Each pole of a two-pole changeover relay has a blade that moves between two fixed contacts. This is the fixed contact, four in each relay. Datum: its solder hole in the circuit board, and the board's upper face.

- The solder hole is 1.3 mm in diameter; the board is 1.6 mm thick.
- The relay's base offers seats up to 5 mm above the board, which can be shaped to suit.
- A silver rivet, head 2 x 0.5 mm on a 1 mm shank, must present its face 4.18 mm toward the blade, at height 21.5.
- At two of the four places a pusher prong, 1.1 x 1.2 mm, passes through at height 16.2.
- 3 A continuous; contact force up to 0.24 N, which may move the rivet by 0.1 mm at most.
- Width available: 5.3 mm. Height available: 26 mm.
- 400,000 a year, and one tool if possible.

One tool for all four places means that every contact has the pusher's window, though only two need it. The part is blanked and bent from 0.6 mm brass C260, then tinned for soldering.

The strip is 3.6 mm wide and is pressed into the base over 4 mm of height, by its full width. Below that, a pin of 1.0 x 0.6 mm passes the board. This is the smallest section: 3 / 0.6 = 5 A/mm².

At height 8.5 the strip steps 3.375 mm toward the blade. Half the thickness and the rivet's head bring the face to 4.175. The inside bend radius is 0.6 mm, equal to the thickness.

The window is 1.8 mm square and leaves 1.8 x 0.6 = 1.08 mm² beside it, more than the pin has. Above it is a 1.05 mm hole for the rivet. Under 0.24 N I estimate that the tip, crank included, gives by about 0.07 mm, inside the 0.1 allowed.

The part in build123d (millimetres):

```python
"""Fixed contact. Cranked from its seat toward the blade, with a window for the pusher"""

from build123d import *

SEAT_FROM = 1
PUSHER_HEIGHT = 16.2
PRONG_HOLE = 1.8
TAB_T = 0.6
TAB_W = 3.6
TAB_PIN = 1
TAB_PIN_L = 3
CRANK_HEIGHT = 8.5
BLADE_T = 0.15
TIP_T = 0.5
TIP_HEIGHT = 21.5
TIP_MARGIN = 1.6
CONTACT_GAP = 0.5
CONTACT_PITCH = 5
RIVET_HOLE = 1.05
CRANK = CONTACT_PITCH - 2 * TIP_T - (CONTACT_GAP + BLADE_T + TAB_T) / 2


def level(z):
    return Plane.XY.offset(z)


with BuildPart() as contact:
    with BuildSketch(Plane.XZ):
        with BuildLine():
            FilletPolyline((0, SEAT_FROM), (0, CRANK_HEIGHT), (CRANK, CRANK_HEIGHT), (CRANK, TIP_HEIGHT + TIP_MARGIN),
                           radius=1.5 * TAB_T)
        trace(line_width=TAB_T)
    extrude(amount=TAB_W / 2, both=True)
    with BuildSketch(level(SEAT_FROM)):
        Rectangle(TAB_T, TAB_PIN)
    extrude(amount=-SEAT_FROM - TAB_PIN_L)
    with Locations((CRANK, 0, PUSHER_HEIGHT)):
        Box(TAB_T, PRONG_HOLE, PRONG_HOLE, mode=Mode.SUBTRACT)
    with Locations(Plane.YZ), Locations((0, TIP_HEIGHT)):
        Hole(RIVET_HOLE / 2)

result = contact.part
```
